The deck is the floor of a tow tractor's battery bay, and part of its welded steel chassis. Datum: centre line and front edge, x across, y rearward, in mm.
- Closes the bay between side plates at x ±262, a bulkhead at y 0 and a rear plate at y 598.
- Rests on 40 mm square tubes centred at y 125 and 385.
- M6 screws: box walls at (±252; 35, 305, 575); battery tray at (±140; 265, 465).
- Ten devices, each with M6 screws 40 either side of its centre: (±60, 75), (±170, 75), (±60, 165), (170, 165), (-130, 560), (-10, 560), (115, 565).
- M8 battery rods at (0; 207, 523).
- Carries 39 kg of batteries.
- Two lifting lugs stand at x ±231, each with a foot from y 150 to 210. Each pulls up 1,230 N, and 240 N inward at 310 above the deck. The upward pull acts somewhere between the lug's two eyes, at y 50 and 185.
- Indoors; 30 a year.

Lifting is the hard case, not the batteries, which stand over a tube. If a strip only as long as the lug's foot took everything, its section modulus at 8 mm would be 60 × 8²/6 = 640 mm³. The upward pull, 31 mm from the side plate, gives 1,230 × 31/640 = 60 MPa, and the inward pull 240 × 310/640 = 116 MPa. Together that is 176 MPa, below the 235 MPa yield of S235.

Lengthwise, the upward pull can act as far forward as the front eye, 130 mm ahead of the foot's middle, and then tips the lug with 1,230 × 130 = 160,000 N mm. Let a strip 60 mm wide that runs fore and aft, again 640 mm³, take all of that. It is welded to the tubes 55 mm ahead of the foot's middle and 205 mm behind it, and they share the tipping. The eye lies 75 mm ahead of the front tube, so the rear tube pushes up with 1,230 × 75/260 = 355 N, and the front one holds the strip down with 1,230 + 355 = 1,585 N. The strip bends most ahead of the foot's middle, with 1,585 × 55 = 87,000 N mm, or 136 MPa. The inward pull's 116 MPa lies across that. At worst one stretches the steel where the other squeezes it, which counts as √(136² + 136 × 116 + 116²) = 218 MPa, still below yield.

The same 8 mm gives M6 screws up to eight turns of thread, so all 30 of them and both M8 rods screw straight into the plate and need no nuts underneath. None of the holes lies over a tube.

The plate is a plain rectangle of 524 × 598 mm, laser-cut with its holes. They are tapped after welding, so that spatter can't spoil the threads, and masked for the powder coat.

CAD program (FreeCAD, mm):

```python
"""Deck. Drawn at its place in the vehicle: the front edge, y 0 in the brief, lies at y = 335 here. The top face is z = 8."""

import FreeCAD as App
import Part
from FreeCAD import Vector


def both(points):
    """Points and their twins on the other side of the centre line."""
    return [(side * x, y) for x, y in points for side in ((-1, 1) if x else (1,))]


SIDES = (-1, 1)
HALF = 270  # half the body's width
SEAM_Y = 335  # where cabinet and battery box meet
TAIL_Y = 945
PLATE = 8
HEAVY = 12
FRAME_IN = HALF - PLATE
REAR_Y = TAIL_Y - HEAVY
BOX_Y = (SEAM_Y + TAIL_Y) / 2
BOX_BOLT_X = 252
BOX_BOLTS = (-270, 0, 270)
BATTERY_Y = 700
TRAY_SCREWS = both([(140, -100), (140, 100)])
ROD_Y = 158
ROD_AT = [(0, BATTERY_Y + side * ROD_Y) for side in SIDES]
DEVICE_PITCH = 80
CONTACTOR, FUSE = (60, 64, (-18, 18), (0,)), (28, 30, (-22, 22), ())  # width, height, studs, plugs
MINUS_BAR, RESISTOR, MONITOR = (24, 24, (-24, -8, 8, 24), ()), (20, 16, (-22, 22), ()), (36, 30, (-22, 22), (-25, -15, -5, 5, 15, 25, 5, -15))
DEVICES = {"Steering fuse": ((-170, 410), FUSE), "Second contactor": ((-60, 410), CONTACTOR), "First contactor": ((60, 410), CONTACTOR), "Minus bar": ((170, 410), MINUS_BAR),
           "Precharge resistor": ((-60, 500), RESISTOR), "Logic fuse": ((60, 500), FUSE), "Battery monitor": ((170, 500), MONITOR),
           "Main fuse": ((-130, 895), FUSE), "Charge fuse": ((-10, 895), FUSE), "Charge contactor": ((115, 900), CONTACTOR)}  # on the deck
DEVICE_SCREWS = [(x + side * DEVICE_PITCH / 2, y) for (x, y), _ in DEVICES.values() for side in SIDES]


def holes(d, points):
    """Cylinders for round holes through the plate."""
    return [Part.makeCylinder(d / 2, PLATE + 2, Vector(x, y, -1)) for x, y in points]


plate = Part.makeBox(2 * FRAME_IN, REAR_Y - SEAM_Y, PLATE, Vector(-FRAME_IN, SEAM_Y, 0))
cutters = holes(6, both([(BOX_BOLT_X, BOX_Y + y) for y in BOX_BOLTS]) + [(x, BATTERY_Y + y) for x, y in TRAY_SCREWS] + DEVICE_SCREWS)  # M6
cutters += holes(8, ROD_AT)  # M8

result = plate.cut(cutters)
Part.show(result)
```
